The welding torch's neck has to be held on the robot's collision sensor, always at the same angle, and must be replaceable when it is worn.

Measure from the sensor's front face. The sensor has a recess 50 mm across and 3.5 mm deep, four M4 threads on a 58 mm circle, 12 mm deep, and a 4 mm dowel 30 mm off centre, midway between two of the threads, that stands out 5 mm. The neck is a steel tube of 15.9 mm on the same axis, starting 22 mm ahead of the face. A 4 mm stud stands out of it on the dowel's side, 80 mm ahead of the face. Behind the neck sits a cable clamp 26 mm across, reaching 18 mm ahead of the face.

The part is also a second barrier between the torch and the arm, at 350 A. The neck gets hot. In a clash the wrist can push 90 N at the wire tip, 325 mm ahead. 400 a year.

It must insulate, stay firm when hot and grip a tube. Phenolic laminate does all three, where acetal would soften and creep. I turn the body and mill the rest.

A 50 mm spigot centres it in the sensor, and a 4 mm dowel hole sets its angle. The 78 mm flange runs into a cone, so the bending load spreads out towards the four M4 × 30 screws. The clash moment at the face is 90 × 0.325 = 29 N m.

The rear is bored 30 mm for the cable clamp. From 18 to 82 mm the bore is 16 mm, which guides the neck's tube for 60 mm.

The front is a clamp. One 1.2 mm slit opens the bore to the side, and a cross slit at 44 mm frees the jaws but leaves half the section whole. Closing 0.1 mm of play takes π × 0.1 = 0.3 mm of the slit. One M5 screw does it, with its nut held in a slot. A notch in the nose catches the stud.

CAD program (CadQuery, mm):

```python
"""Torch holder."""

import cadquery as cq

CLEAR = {3: 3.4, 4: 4.5, 5: 5.5, 6: 6.6, 8: 9, 10: 11, 12: 13.5}  # ISO 273 medium
EDGE = 0.5  # chamfer on turned corners
SLIP = 0.03  # taken off a spigot that slips into an H7 seat, and added to a hole that slips over a dowel

DOWEL = (4, 12)
HOLDER_DOWEL = (30, 0)
# outside and bore as (diameter, z), from the lower end up
OUTSIDE = [(50 - SLIP - 1, -3), (50 - SLIP, -2.5), (50 - SLIP, 0), (77, 0), (78, 0.5), (78, 6), (46, 44), (46, 69), (44, 70), (25, 70), (25, 76), (21, 78), (21, 81.5), (20, 82)]
INSIDE = [(30 + 2 * EDGE, -3), (30, -3 + EDGE), (30, 18), (16 + 2 * EDGE, 18), (16, 18 + EDGE), (16, 82 - EDGE), (16 + 2 * EDGE, 82)]
HOLDER_FLATS, NECK_SCREW, NECK_SCREW_SEAT = 38, (-12, 60), 14  # the pinch screw: y and z; its head and its nut bear so far from the slit
SLIT, SLIT_Z, SLIT_SAW, SLIT_END = 1.2, 44, 63, (-38, 52)  # width; level of the cross slit that frees the jaws; the long slit's saw, and y and z of its middle where it stops; the cross slit has the same shape from a 100 mm saw, which it needs to keep the collar off the body
NECK_KEY, NECK_KEY_Z = 4, 80  # a stud on the neck's outer tube clocks it in a notch of the holder's nose

holder = (
    cq.Workplane("XZ")
    .polyline([(d / 2, z) for d, z in OUTSIDE + INSIDE[::-1]])
    .close()
    .revolve(360, (0, 0, 0), (0, 1, 0))
)

# screws
holder = (
    holder.copyWorkplane(cq.Workplane("XY", origin=(0, 0, 42)))
    .polarArray(58 / 2, 45, 360, 4)
    .cboreHole(CLEAR[4], 8, 20)
)

# dowel
holder = holder.cut(cq.Workplane("XY").center(*HOLDER_DOWEL).circle((DOWEL[0] + SLIP) / 2).extrude(6))

# flats
flats = cq.Workplane("XY", origin=(0, 0, 36)).rarray(HOLDER_FLATS + 8, 1, 2, 1).rect(8, 60).extrude(40)
holder = holder.cut(flats)

# pinch screw
near = cq.Plane(origin=(-HOLDER_FLATS / 2, *NECK_SCREW), xDir=(0, 1, 0), normal=(-1, 0, 0))
holder = holder.copyWorkplane(cq.Workplane(near)).cboreHole(CLEAR[5], 9.5, HOLDER_FLATS / 2 - NECK_SCREW_SEAT)

# slot for the nut
nut_slot = (
    cq.Workplane("YZ", origin=(NECK_SCREW_SEAT, 0, 0))
    .center(NECK_SCREW[0] - 5.5, NECK_SCREW[1])
    .slot2D(13 + 8.2, 8.2)
    .extrude(8)
)
holder = holder.cut(nut_slot)

# notch for the neck's stud
notch = (
    cq.Workplane("YZ", origin=(7, 0, 0))
    .center(0, NECK_KEY_Z + 3)
    .slot2D(6 + NECK_KEY + 0.05, NECK_KEY + 0.05, 90)
    .extrude(4)
)
holder = holder.cut(notch)

# long slit
long_slit = (
    cq.Workplane("YZ")
    .center(SLIT_END[0], SLIT_END[1] + SLIT_SAW / 2)
    .slot2D(2 * SLIT_SAW, SLIT_SAW, 90)
    .extrude(SLIT / 2, both=True)
)
holder = holder.cut(long_slit)

# cross slit
cross_slit = (
    cq.Workplane("XY", origin=(0, 0, SLIT_Z))
    .center(0, -SLIT_SAW / 2)
    .slot2D(2 * SLIT_SAW, SLIT_SAW)
    .extrude(SLIT)
)
holder = holder.cut(cross_slit)

result = holder
```
